A robot reducer's input shaft drives three gears at once through this part. Take the gears' lower face as zero, plus toward the motor.

- The gears: 28 teeth, module 1.75, 20° pressure angle, from 0 to +6, each 42 mm from the shaft. They must turn at 20/28 of the shaft's speed.
- The shaft: JIS 15 x 10 x 1.25 spline from +0.5 to +8.5, 14.77 mm over its teeth and soft there; a thinner neck below. This part is pressed on from above and must stay put.
- The upper bearing's inner ring, 17 mm bore and 24.4 mm outside, ends at -8. It needs holding down.
- A floor lies at -0.5 beyond a radius of 20 mm.
- The motor's hub comes down to about +8.5.
- 13 N m at rating and 65 N m in an emergency stop, shared by three meshes. Greased. 3,000 a year, and no tooth grinding here.

Twenty teeth at module 1.75 follow from the mating gears and the 42 mm centre distance. I make them 7.5 mm wide against the gears' 6 mm, so a gear that sits a little high keeps its full contact. Rated load is 13/3/0.0175 = 248 N per mesh, or 74 MPa at the root over 6 mm.

A 23 mm hub reaches down 8 mm and lands on the bearing's inner ring, just inside its outer edge. So one pressed piece drives the gears and holds the bearing, and no separate sleeve is needed.

Only the upper part grips the spline. The long hub is bored to 16 mm so that it passes clear over the shaft's teeth, which shortens the press stroke.

The part is turned from 16MnCr5 bar, its bore broached, its teeth hobbed and then carburised. Each tooth is thinned by 0.04 mm, since nothing is ground after the quench. The quench can also move the bore by as much as its whole grip, which is 0.02 mm (14.75 mm on the shaft's 14.77 mm), so bores and shafts are gauged after it and paired. The hub also stands 1 mm above the teeth.

The part in build123d (millimetres):

```python
"""Pinion."""

import math
from build123d import *

LEAD = 0.5  # lead-in of bores, seats and shaft ends
EDGE = 0.3  # broken edges
DRILL_POINT = 140
PRESSURE_ANGLE = 20
MODULE = 1.75
BACKLASH = 0.04  # off each tooth; the teeth are hobbed and carburised, not ground
ROOT_R = 0.65
GEAR_Z = 34
PINION_TEETH, PINION_D, PINION_W = 20, 38, 7.5
HUB_D, HUB_H, HUB_MOUTH_D = 23, 1, 16
HUB_R = 0.8  # under the pinion
SPLINE_MODULE, SPLINE_TEETH = 1.25, 10
SPLINE_D, SPLINE_ROOT_D = 14.75, 12
SPLINE_MINOR_D = 12.5
SPLINE_SHIFT, SPLINE_THINNING = 1.05, 0.23  # together they give the standard's root and tooth thickness
BALL_W = 12
INNER_Z = 14  # the upper bearing's lower face, on the same scale as GEAR_Z
BALL_Z = INNER_Z + BALL_W
SLEEVE_L = GEAR_Z - BALL_Z  # the pinion's hub reaches down to the inner ring


def polar(radius, degrees):
    return radius * math.cos(math.radians(degrees)), radius * math.sin(math.radians(degrees))


def broken(corners):
    """Corners (diameter, z) or (diameter, z, chamfer) of a closed half section, as points (radius, z)."""
    plain = [Vector(c[0] / 2, c[1]) for c in corners]
    points = []
    for k, (corner, at) in enumerate(zip(corners, plain)):
        neighbours = (plain[k - 1], plain[(k + 1) % len(plain)])
        points += [at + (n - at).normalized() * corner[2] for n in neighbours] if len(corner) > 2 else [at]
    return [(p.X, p.Y) for p in points]


def half_section(*corners):
    with BuildSketch(Plane.XZ) as section:
        Polygon(*broken(corners), align=None)
    return section.sketch


def drilling(d, depth, mouth=EDGE):
    """A blind hole down from z = 0, with a broken mouth and the drill's point."""
    point = d / 2 / math.tan(math.radians(DRILL_POINT / 2))
    rim = [(d + 2 * mouth, 0), (d, -mouth)] if mouth else [(d, 0)]
    with BuildPart() as hole:
        revolve(half_section((0, 0), *rim, (d, -depth), (0, -depth - point)), Axis.Z)
    return hole.part


def flank(module, teeth, shift, thinning, root_d, tip_d):
    """One side of an involute tooth from root to tip, as (radius, degrees from the tooth's middle)."""
    alpha = math.radians(PRESSURE_ANGLE)
    base = module * teeth / 2 * math.cos(alpha)
    at_base = (math.pi / 2 + 2 * shift * math.tan(alpha) - thinning / module) / teeth + math.tan(alpha) - alpha
    low = max(base, root_d / 2)
    radii = [low + (tip_d / 2 - low) * k / 4 for k in range(5)]
    return [(r, math.degrees(at_base - math.tan(math.acos(base / r)) + math.acos(base / r))) for r in radii]


def toothed(module, teeth, shift, thinning, root_d, tip_d, root_r=0):
    """The outline of a gear or spline, with a tooth on +x."""
    side, pitch = flank(module, teeth, shift, thinning, root_d, tip_d), 360 / teeth
    if side[0][0] > root_d / 2:
        side.insert(0, (root_d / 2, side[0][1]))
    with BuildSketch() as outline:
        with BuildLine():
            for middle in (k * pitch for k in range(teeth)):
                rising, falling = ([polar(r, middle + way * a) for r, a in side] for way in (-1, 1))
                Spline(*rising)
                ThreePointArc(rising[-1], polar(tip_d / 2, middle), falling[-1])
                Spline(*falling)
                ThreePointArc(falling[0], polar(root_d / 2, middle + pitch / 2), polar(root_d / 2, middle + pitch - side[0][1]))
        make_face()
        if root_r:
            fillet([v for v in outline.vertices() if math.hypot(v.X, v.Y) < root_d / 2 + 0.01], root_r)
    return outline.sketch


def gear_outline(teeth, tip_d):
    return toothed(MODULE, teeth, 0, BACKLASH, MODULE * (teeth - 2.5), tip_d, ROOT_R)


def spline_bore(major_d):
    return toothed(SPLINE_MODULE, SPLINE_TEETH, SPLINE_SHIFT, SPLINE_THINNING, SPLINE_MINOR_D, major_d)


def rims(part, d):
    return part.edges().filter_by(GeomType.CIRCLE).filter_by(lambda edge: math.isclose(2 * edge.radius, d))


top = PINION_W + HUB_H
with BuildPart() as pinion:
    extrude(gear_outline(PINION_TEETH, PINION_D), PINION_W)
    revolve(half_section((0, -SLEEVE_L), (HUB_D, -SLEEVE_L, EDGE), (HUB_D, top, EDGE), (0, top)), Axis.Z)
    fillet([rim for rim in rims(pinion, HUB_D) if abs(rim.arc_center.Z) < EDGE], HUB_R)
    with Locations((0, 0, top)):
        add(drilling(SPLINE_ROOT_D, top, (HUB_MOUTH_D - SPLINE_ROOT_D) / 2), mode=Mode.SUBTRACT)
    with Locations(Location((0, 0, -SLEEVE_L), (180, 0, 0))):  # the long hub passes clear over the shaft's seat
        add(drilling(HUB_MOUTH_D, SLEEVE_L - LEAD), mode=Mode.SUBTRACT)
    extrude(spline_bore(SPLINE_D), top, both=True, mode=Mode.SUBTRACT)

result = pinion.part
```
